- Houses a servo motor's power and signal terminals, on top of its 142 wide body.
- Datum: the centre of the foot's underside; x across, y rearward, z up.
- Motor: M5 screws at (±33, ±24); 4 mm dowels at (33, 8) and (-33, -8). Lead bushes 20 round at (14, 16.5) and 20 x 11 at (0, 44); earth stud at (-33, -42).
- A foam gasket, 2.38 thick, lies underneath and needs a gap of 1.5.
- Inside: a terminal block 22 x 66, its screws 56 apart, its studs ending 30 above its seat; a signal board 21 x 62, its screws 53 apart; an earth screw.
- Cable entries: M25 x 1.5 and M16 x 1.5.
- Lid: M4 screws on a 104 square. It lies on a gasket with 7 mm holes round the screws, and its top is 13.35 above the rim.
- Room: forward to y = -70, up to z = 62 with the lid on.
- IP64. Touchable metal is earthed.
- 3,000 a year.

I cast the box in A380: it gives walls, pedestals and bosses in one shot, and it conducts, so one earth screw on a bare faced boss protects it all.

The box is 112 mm square at the foot and 118 mm at the rim, a lean of 3.6° that frees it from the die. The walls, like the floor over its pad, are 3.5 mm thick. That would give an entry thread of 1.5 pitch little more than two turns, so the wall is thickened to 7.5 mm there.

The terminal block stands on pedestals that end at 11. Its studs end at 41, which leaves 7.5 mm below the 48.5 mm rim. The signal board stands at 16.

Four feet, 1.5 mm high, surround the M5 screws and set the gasket's gap metal to metal. The corner bosses for the lid are cored from below so that they don't become thick lumps. The rim is milled flat.

CAD program (build123d, mm):

```python
"""Terminal box."""

from functools import cache
from math import cos, radians, sin, sqrt, tan
from build123d import *

STOCK = 0.6  # on cast faces that are machined
DIAGONALS = (45, 135, 225, 315)
DOWEL_SLIP_D = 4.2
BOX_AT, BOX_TOP, BOX_FOOT, BOX_H, BOX_R, BOX_WALL = 121.5, 118, 112, 48.5, 6, 3.5
BOX_PAD, BOX_PAD_H, BOX_FLOOR = (92, 108), 1, 3.5
FOOT_GASKET_GAP = 1.5
BOX_STOP_D = 10
LID_SCREWS = 104
SIGNAL_ENTRY, SIGNAL_PLUG = (23, 32), (16, 20, 3.5, 8)  # (along, up); thread, head, head height, length
POWER_ENTRY, POWER_PLUG = (14, 29), (25, 30, 3.5, 8)  # in line with the middle stud
ENTRY_WALL = 7.5
BOX_SCREWS = [(x, y) for x in (-33, 33) for y in (-24, 24)]
BOX_DOWELS = [(33, 8), (-33, -8)]
CORNER_BOSS_R, CORNER_CORE = 7, (7, 50.2, 34.5)  # a boss gives the lid's gasket 3.5 of land round each screw's hole; its core's diameter, place and top
POWER_BUSH, POWER_BUSH_X, POWER_BUSH_AT = (20, 20, 7), 14, 138  # the hole's length and width, the depth that is lined
SIGNAL_BUSH, SIGNAL_BUSH_AT = (20, 11, 5.5), 165.5  # oval, so that the plugs pass
BLOCK_AT = (-18, 14)
BLOCK_SCREWS = 56
PEDESTAL_TOP = 11
SIGNAL_BOARD_AT = (32.5, 14)
SIGNAL_BOARD_Z = 16
STRIP_SCREWS = 53
EARTH_STUD_AT = (-33, -42)
EARTH_HOLE_D = 12
EARTH_AT = (22, -42)
EARTH_TOP = 13
TAP_DRILL = {3: 2.5, 4: 3.3, 5: 4.2, 6: 5}
CLEARANCE = {3: 3.4, 4: 4.5, 5: 5.5, 6: 6.6}
BASE = (Align.CENTER, Align.CENTER, Align.MIN)
HANG = (Align.CENTER, Align.CENTER, Align.MAX)


def polar(radius, angle):
    return radius * cos(radians(angle)), radius * sin(radians(angle))


def on_circle(diameter, angles):
    return [polar(diameter / 2, a) for a in angles]


def lean(height, angle):
    return height * tan(radians(angle))


def outline(points, plane=Plane.XY):
    """A polygon; a third number rounds that corner."""
    with BuildSketch() as sketch:
        Polygon(*[p[:2] for p in points], align=None)
        for x, y, radius in (p for p in points if len(p) == 3):
            fillet(sketch.vertices().sort_by_distance((x, y, 0))[0], radius)
    face = sketch.face()
    return plane * (face if face.normal_at().Z > 0 else -face)


def profile(points):
    """Half a section, as (radius, z), to be revolved about z."""
    return outline(points, Plane.XZ)


def core_draft(depth):
    """Degrees of draft on a core of that depth in aluminium."""
    return 10 / sqrt(depth)


def oval(length, width):
    """A slot with round ends along x, or a circle."""
    with BuildSketch() as plan:
        if length == width:
            Circle(width / 2)
        else:
            SlotOverall(length, width)
    return plan.face()


def cored_leads(places, mouth, floor, diameter):
    """Tapered pins, which leave less for the drill and keep the metal round them thin."""
    depth = abs(floor - mouth)
    with BuildPart() as pins:
        with Locations(*[Location((*p, mouth), (0 if floor > mouth else 180, 0, 0)) for p in places]):
            Cone(diameter / 2, diameter / 2 - lean(depth, core_draft(depth)), depth, align=BASE)
    return pins.part


def drilled(diameter, depth, thread=None, thread_depth=0):
    """Half a blind hole that goes down from z = 0 and ends in the drill's point; a thread stands at its major diameter."""
    r = diameter / 2
    mouth = [(thread / 2, 0), (thread / 2, -thread_depth), (r, -thread_depth)] if thread else [(r, 0)]
    return profile([(0, 0), *mouth, (r, -depth), (0, -depth - lean(r, 31))])


@cache
def tapped(thread, thread_depth, depth):
    with BuildPart() as hole:
        revolve(drilled(TAP_DRILL[thread], depth, thread, thread_depth), Axis.Z)
    return hole.part


BOX_SLOPE = (BOX_TOP - BOX_FOOT) / 2 / (BOX_H - BOX_PAD_H)
LID_HOLES = [(x * LID_SCREWS / 2, y * LID_SCREWS / 2) for x in (-1, 1) for y in (-1, 1)]
BLOCK_HOLES = [(BLOCK_AT[0], BLOCK_AT[1] + k * BLOCK_SCREWS / 2) for k in (-1, 1)]
STRIP_HOLES = [(SIGNAL_BOARD_AT[0], SIGNAL_BOARD_AT[1] + k * STRIP_SCREWS / 2) for k in (-1, 1)]
BUSH_HOLES = [(POWER_BUSH[:2], (POWER_BUSH_X, POWER_BUSH_AT - BOX_AT)), (SIGNAL_BUSH[:2], (0, SIGNAL_BUSH_AT - BOX_AT))]
LID_TAP, BLOCK_TAP, STRIP_TAP, EARTH_TAP = (4, 8, 10.2), (4, 6.5, 8.5), (3, 6, 8.5), (5, 8, 10)
PEDESTALS = [(BLOCK_HOLES, BLOCK_TAP, PEDESTAL_TOP), (STRIP_HOLES, STRIP_TAP, SIGNAL_BOARD_Z), ([EARTH_AT], EARTH_TAP, EARTH_TOP)]


def box_width(z):
    return BOX_FOOT + 2 * BOX_SLOPE * (z - BOX_PAD_H)


def box_wall(side, along, up):
    """A plane on the outside of the wall toward side * x, its y up the wall and its z outward."""
    return Plane((side * box_width(up) / 2, along, up), x_dir=(0, side, 0), z_dir=(side, 0, -BOX_SLOPE))


ENTRIES = [(box_wall(1, *SIGNAL_ENTRY), SIGNAL_PLUG[0]), (box_wall(-1, *POWER_ENTRY), POWER_PLUG[0])]


def box_room():
    top = BOX_H + STOCK
    with BuildPart() as room:
        for z in (BOX_FLOOR, top):
            with BuildSketch(Plane.XY.offset(z)):
                RectangleRounded(box_width(z) - 2 * BOX_WALL, box_width(z) - 2 * BOX_WALL, BOX_R - BOX_WALL + 0.5)
        loft()
        with Locations(*[Rot(Z=a) * Pos(LID_SCREWS / sqrt(2), 0, top) for a in DIAGONALS]):
            Cone(CORNER_BOSS_R + lean(top, core_draft(top - BOX_FLOOR)), CORNER_BOSS_R, top, align=HANG, mode=Mode.SUBTRACT)
        fillet([edge for edge in room.edges() if edge.bounding_box().size.Z > 1], 1)
        fillet(room.edges().group_by(Axis.Z)[0], 0.8)
        for wall, thread in ENTRIES:
            r, down = thread / 2 + 3.5, wall.origin.Z + 2
            with BuildSketch(wall.offset(-1)):
                with BuildLine():
                    Polyline(polar(r, 3), (r + lean(down, 3), -down), (-r - lean(down, 3), -down), polar(r, 177))
                    RadiusArc(polar(r, 177), polar(r, 3), r)
                make_face()
            extrude(amount=1 - ENTRY_WALL, mode=Mode.SUBTRACT)
        for holes, tap, height in PEDESTALS:
            with Locations(*holes):
                Cone(tap[0] + 0.5 + lean(height, 3.2), tap[0] + 0.5, height + STOCK * (tap == EARTH_TAP), align=BASE, mode=Mode.SUBTRACT)
    return room.part


@cache
def terminal_box_casting():
    with BuildPart() as box:
        for z in (BOX_PAD_H, BOX_H + STOCK):
            with BuildSketch(Plane.XY.offset(z)):
                RectangleRounded(box_width(z), box_width(z), BOX_R)
        loft()
        fillet(box.edges().group_by(Axis.Z)[0], 1.5)
        with BuildSketch(Plane.XY.offset(BOX_PAD_H)):
            RectangleRounded(*BOX_PAD, 5)
        extrude(amount=-BOX_PAD_H, taper=10)
        with Locations(*BOX_SCREWS):
            Cone(BOX_STOP_D / 2 - 0.25, BOX_STOP_D / 2, FOOT_GASKET_GAP, align=HANG)
        add(box_room(), mode=Mode.SUBTRACT)
        # the corner bosses are cored from below; cored leads for the threads
        diameter, place, top = CORNER_CORE
        add(cored_leads(on_circle(2 * sqrt(2) * place, DIAGONALS), BOX_PAD_H, top, diameter), mode=Mode.SUBTRACT)
        add(cored_leads(LID_HOLES, BOX_H + STOCK, BOX_H - 7.5, TAP_DRILL[4] - 0.4), mode=Mode.SUBTRACT)
        add(cored_leads(BLOCK_HOLES, PEDESTAL_TOP, BOX_FLOOR, TAP_DRILL[4] - 0.4), mode=Mode.SUBTRACT)
        add(cored_leads([EARTH_AT], EARTH_TOP + STOCK, BOX_FLOOR, TAP_DRILL[5] - 0.5), mode=Mode.SUBTRACT)
        # openings for the bushes and the earth stud; their draft leads these in
        for size, place in (*BUSH_HOLES, ((EARTH_HOLE_D, EARTH_HOLE_D), EARTH_STUD_AT)):
            extrude(oval(*(v + 1.2 for v in size)).moved(Pos(*place)), BOX_FLOOR, taper=7, mode=Mode.SUBTRACT)
    return box.part


with BuildPart() as box:
    add(terminal_box_casting())
    with Locations((0, 0, BOX_H)):
        Box(2 * BOX_TOP, 2 * BOX_TOP, 1, align=BASE, mode=Mode.SUBTRACT)
    with Locations(*[(*p, BOX_H) for p in LID_HOLES]):
        add(tapped(*LID_TAP), mode=Mode.SUBTRACT)
    for holes, tap, height in PEDESTALS:
        with Locations(*[(*p, height) for p in holes]):
            add(tapped(*tap), mode=Mode.SUBTRACT)
    with Locations(*BOX_SCREWS):
        Cylinder(CLEARANCE[5] / 2, 2 * BOX_FLOOR, mode=Mode.SUBTRACT)
    with Locations(*BOX_DOWELS):
        Cylinder(DOWEL_SLIP_D / 2, 2 * BOX_FLOOR, mode=Mode.SUBTRACT)
    with Locations((*EARTH_AT, EARTH_TOP)):  # a bare, flat seat for the earth lug
        Cylinder(EARTH_TAP[0] + 1.5, 1, align=BASE, mode=Mode.SUBTRACT)
    for wall, thread in ENTRIES:  # ISO metric cable entries, pitch 1.5
        with Locations(wall):
            Cylinder(thread / 2, 2 * ENTRY_WALL + 1, mode=Mode.SUBTRACT)

result = box.part
```
